On the inner side of the shank, a leg exoskeleton has a free hinge at the ankle and, higher up, the end of a shin cuff; this part keeps the two in line. Heights are above the ankle axis. The hinge's ring has a flat tab, 26 mm wide, with 4.5 mm holes at 63 mm on the centre line and at 53 mm, 8 mm to each side. The cuff's end has two M4 threads on the centre line at 160 and 188 mm, and lies flat against the leg's side of this part, 3 mm inward of the tab's face. A swinging plate of 24 mm radius shares that space round the axis. No drive acts on this side, but a strap eye 3 mm thick lies on this part's other face, held by the same two M4 screws as the cuff, and the strap pulls forward at it with up to 227 N. Skin and sweat are near. Ten a year.

Tab and cuff are 3 mm apart in depth, so a straight bar 3 mm thick meets both without a bend. That makes it a flat laser-cut piece.

I use 7075-T6, which springs back when the bar is pushed sideways as the brace is put on, and anodise it against sweat.

The bar is 25 mm wide. The lower screws sit 8 mm off centre in 4.5 mm holes, so 2.25 mm of metal remains outside them. It starts 44 mm above the axis, 20 mm clear of the swinging plate, and ends at 196 mm, 8 mm past the upper cuff screw.

The strap's pull stays local: 227 N over two M4 screws in 3 mm plate is 227 / (2 x 4 x 3) = 9.5 MPa. All five holes are plain clearance holes, and the corners are rounded by 2 mm for the wearer's clothes.

CAD program (build123d, mm):

```python
"""Shank inner upright, drawn lying flat: y is the height above the ankle axis; z = 0 lies on the hinge's tab, and z points toward the leg."""

from build123d import *

CLEAR = {2.5: 2.9, 3: 3.4, 4: 4.5, 5: 5.5, 8: 8.4}
TAB_STEP = 44
TAB_R = 2
TAB_SCREWS = [(0, 63), (-8, 53), (8, 53)]
LUG_H = 46
ANKLE_SLEEVE_Z = 151
UPRIGHT_W, UPRIGHT_T = 25, 3
CUFF_MOUNT_STEP = 28
CUFF_PLATE_H = 44
SHIN_CUFF_Z = ANKLE_SLEEVE_Z + LUG_H / 2
UP = (0, 0, 1)


def pair(z, pitch=CUFF_MOUNT_STEP):
    return [(0, z - pitch / 2), (0, z + pitch / 2)]


def upright_outline(cuff_z):
    top = cuff_z + CUFF_PLATE_H / 2
    with BuildSketch() as outline:
        with Locations((0, (top + TAB_STEP) / 2)):
            RectangleRounded(UPRIGHT_W, top - TAB_STEP, TAB_R)
        with Locations(*TAB_SCREWS, *pair(cuff_z)):
            Circle(CLEAR[4] / 2, mode=Mode.SUBTRACT)
    return outline.sketch


with BuildPart() as part:
    extrude(upright_outline(SHIN_CUFF_Z), UPRIGHT_T, UP)

result = part.part
```
